This part closes the upper end of a slotted air cylinder. Datum: bore axis and barrel end face; z points into the barrel, the slot faces -y.

- Barrel: 100 mm square, bore 63, M8 threads at x = ±28, y = ±38.
- Air at 6 bar arrives only through an 8 mm channel in the barrel, at x = -37, y = 20. No outside pipe.
- The piston's 20 mm spigot reaches z = -16 at most. It enters a 20 × 28 × 7 seal, and the trapped air bleeds past an adjustable needle: M10 × 1, 27 mm long, with an O-ring for an 8 mm bore and a cone for a 3 mm hole. A pin must keep the needle in.
- The curved sealing band runs 10 mm past the barrel, just outside the bore, and must be held tight.
- A cover strip, 20 × 2 mm, runs 35 mm past it on y = -48.5 and is held at its end.
- 20 a year.

Six bar on a 63 mm bore pushes this cap off with 1,870 N, or 470 N for each of four M8 screws. Strength is easy; the air's way sets the shape.

I mill it from 6061, 36 mm thick. A 62.8 mm pilot with an O-ring centres it in the bore. The spigot's hole is 21 mm wide and ends at z = -24, 8 mm beyond the spigot's deepest point, with 12 mm of metal behind. A groove behind a small lip keeps the cushion seal in.

Air from the channel turns through two cross drillings into that hole. Both start at an outer face, so each gets an M10 × 1 plug. The needle enters from the side at mid-height. A 15 degree cone leads its O-ring into the 8 mm bore, and a 3 mm pin stops it from being unscrewed.

The band ends in a curved pocket, 11 mm deep, where an M5 screw presses it. The strip covers that screw and has its own M3 thread.

The model, in build123d:

```python
"""Top cap."""

import math
from dataclasses import dataclass
from build123d import *

XP = (1, 0, 0)
YP = (0, 1, 0)
YN = (0, -1, 0)
ZP = (0, 0, 1)
ZN = (0, 0, -1)
SIDES = (1, -1)
CUT = Mode.SUBTRACT
PITCH = {3: 0.5, 4: 0.7, 5: 0.8, 6: 1, 8: 1.25, 10: 1.5}
CLEARANCE = {3: 3.4, 4: 4.5, 5: 5.5, 6: 6.6, 8: 9, 10: 11}
COUNTERBORE = {3: 6, 4: 8, 5: 10, 6: 11, 8: 15, 10: 18}
barrel_w = 100
cap_w = 104
cap_h = 36
half = barrel_w / 2
strip_w = 20
strip_groove = 1.5
strip_y = strip_groove - half
bore = 63
tie_x, tie_y = 28, 38
channel_x, channel_y, channel_d = 37, 20, 8  # air to the top chamber
pilot_h, pilot_groove_z, pilot_groove_w, pilot_groove_d = 8, 3.5, 2.7, 60
cushion_d = 20
cushion_seal_d = 28
cushion_seal_h = 7
cushion_depth = 32
cushion_mouth, cushion_lip = 26, 2  # the lip that keeps the cushion seal in
cushion_seal_z = pilot_h - cushion_lip - cushion_seal_h
band_pocket, band_pocket_w, band_screw_z, strip_screw_z = 11, 8.4, -6, -20
port_z = -cap_h / 2
needle_sunk, needle_lift, keeper_d, keeper_l, keeper_y = 8, 3, 3, 24, 4  # a cross pin stops the needle after three turns, its O-ring still sealing
needle_bore, needle_mouth, needle_lead_at, needle_lead_angle, needle_mouth_r, needle_edge_r = 8, 9, 18, 15, 3, 1  # the O-ring's lead-in, ISO 3601-2
needle_lead_l = (needle_mouth - needle_bore) / 2 / math.tan(math.radians(needle_lead_angle))


@dataclass(frozen=True)
class Bore:
    """A hole from its mouth. kind: drilled, flat (flat-bottomed), reamed or tapped; core: how deep the drill before a tap or reamer goes."""
    at: tuple
    along: tuple
    d: float
    depth: float
    through: bool = False
    kind: str = "drilled"
    pitch: float = 0
    core: float = 0
    head_d: float = 0
    head_depth: float = 0
    sink_d: float = 0

    @property
    def drill_d(self):
        return {"tapped": round(self.d - self.pitch + 0.01, 1), "reamed": round(self.d - 0.2, 1)}.get(self.kind, self.d)

    def point(self, depth):
        return Vector(self.at) + Vector(self.along) * depth


def tapped(at, along, size, depth, through=False, pitch=None, core=None):
    pitch = pitch or PITCH[size]
    return Bore(at, along, size, depth, through, "tapped", pitch, core or depth + (0 if through else 3 * pitch))


def reamed(at, along, d, depth, through=False):
    return Bore(at, along, d, depth, through, "reamed", core=depth + (0 if through else 1))


def clearance(at, along, size, depth, sunk=0):
    return Bore(at, along, CLEARANCE[size], depth, True, head_d=COUNTERBORE[size] if sunk else 0, head_depth=sunk)


def block(x0, x1, y0, y1, z0, z1, mode=Mode.ADD):
    with Locations(((x0 + x1) / 2, (y0 + y1) / 2, (z0 + z1) / 2)):
        Box(abs(x1 - x0), abs(y1 - y0), abs(z1 - z0), mode=mode)


def rod(d, at, along, length, mode=Mode.ADD):
    with Locations(Plane(origin=at, z_dir=along)):
        Cylinder(d / 2, length, align=(Align.CENTER, Align.CENTER, Align.MIN), mode=mode)


def prism(plane, corners, length, mode=Mode.ADD, radius=0):
    with BuildSketch(plane) as sketch:
        Polygon(*corners, align=None)
        if radius:
            fillet(sketch.vertices(), radius)
    extrude(sketch.sketch, length, dir=plane.z_dir, mode=mode)


def rounded(plane, u0, u1, v0, v1, radius, length, mode=Mode.ADD):
    prism(plane, [(u0, v0), (u1, v0), (u1, v1), (u0, v1)], length, mode, radius)


def turned(profile, mode=Mode.ADD):
    """(diameter, z) corners, revolved about Z."""
    with BuildSketch(Plane.XZ) as sketch:
        Polygon(*[(d / 2, z) for d, z in profile], align=None)
    revolve(sketch.sketch, Axis.Z, mode=mode)


def every(holes):
    return [hole for group in holes.values() for hole in group]


def drill(holes):
    for hole in every(holes):
        rod(hole.d, hole.at, hole.along, hole.depth, CUT)
        if hole.core > hole.depth:
            rod(hole.drill_d, hole.at, hole.along, hole.core, CUT)
        if hole.head_d:
            rod(hole.head_d, hole.at, hole.along, hole.head_depth, CUT)
        if hole.sink_d:
            lead_in(hole.d, hole.at, hole.along, (hole.sink_d - hole.d) / 2)


def lead_in(d, at, along, size=0.5):
    with Locations(Plane(origin=at, z_dir=along)):
        Cone(d / 2 + size, d / 2 - 0.2, size + 0.2, align=(Align.CENTER, Align.CENTER, Align.MIN), mode=CUT)


ties = [(a * tie_x, b * tie_y) for a in SIDES for b in SIDES]


def cap_holes(side):
    """The cap's holes but for the two plugged drillings; side is the sign of x where the barrel's air channel arrives."""
    return {
        "tie": [clearance((x, y, -cap_h), ZP, 8, cap_h, 9) for x, y in ties],
        "cushion": [Bore((0, 0, pilot_h), ZN, cushion_d + 1, cushion_depth, kind="flat", head_d=cushion_mouth, head_depth=pilot_h - cushion_seal_z)],
        "channel": [Bore((side * channel_x, channel_y, 0), ZN, channel_d, 21, head_d=14.2, head_depth=1.5)],
        "needle": [Bore((-cap_w / 2, 0, port_z), XP, 10, 16, kind="tapped", pitch=1, core=needle_lead_at - 0.4, head_d=12, head_depth=needle_sunk - 2), Bore((-cap_w / 2, 0, port_z), XP, needle_bore, 32, kind="flat")],
        "keeper": [reamed((needle_sunk - needle_lift - keeper_d / 2 - cap_w / 2, keeper_y, 0), ZN, keeper_d - 0.02, keeper_l + 3)],
        "bypass": [Bore((32 - cap_w / 2, 0, port_z), XP, 3, 11), Bore((-23, 0, pilot_h), ZN, 3, 24)],
        "band": [tapped((0, strip_y, band_screw_z), YP, 5, 9, True)],
        "strip": [tapped((0, strip_y, strip_screw_z), YP, 3, 9)]}


top_cap_holes = {
    **cap_holes(-1),
    "plug": [tapped((-cap_w / 2, channel_y, port_z), XP, 10, 10, pitch=1, core=cap_w / 2 + 6), tapped((0, half, port_z + 1), YN, 10, 10, pitch=1, core=42)]}


def needle_lead_in():
    """The cone from the thread's core into the needle's bore, with both edges rounded."""
    start, end = needle_lead_at, needle_lead_at + needle_lead_l
    mouth, edge = (start, needle_mouth / 2), (end, needle_bore / 2)
    plane = Plane(origin=(-cap_w / 2, 0, port_z))
    with BuildSketch(plane) as sketch:
        Polygon((start - 1, 0), (end + 1, 0), (end + 1, needle_bore / 2), edge, mouth, (start - 1, needle_mouth / 2), align=None)
        for corner, radius in ((mouth, needle_mouth_r), (edge, needle_edge_r)):
            fillet(sketch.vertices().sort_by_distance(corner)[0], radius)
    revolve(sketch.sketch, Axis(plane.origin, XP), mode=CUT)


holes = top_cap_holes

with BuildPart() as piece:
    rounded(Plane.XY.offset(-cap_h), -cap_w / 2, cap_w / 2, -cap_w / 2, half, 5, cap_h)
    pilot_d = bore - 0.2
    turned([(0, 0), (pilot_d, 0), (pilot_d, pilot_groove_z), (pilot_groove_d, pilot_groove_z), (pilot_groove_d, pilot_groove_z + pilot_groove_w),
            (pilot_d, pilot_groove_z + pilot_groove_w), (pilot_d, pilot_h - 0.5), (pilot_d - 1, pilot_h), (0, pilot_h)])
    edge = strip_w / 2 + 0.1
    block(-edge, edge, -cap_w / 2, strip_y, -cap_h, 0, CUT)
    with BuildSketch():  # the sealing band's end is clamped in this pocket
        with BuildLine(mode=Mode.PRIVATE):
            middle = CenterArc((0, 0), (pilot_d + band_pocket_w + 0.1) / 2, 252, 36)
        SlotArc(middle, band_pocket_w)
    extrude(amount=band_pocket, dir=ZN, mode=CUT)
    drill(holes)
    needle_lead_in()
    rod(cushion_seal_d, (0, 0, cushion_seal_z), ZP, cushion_seal_h, CUT)

result = piece.part
```
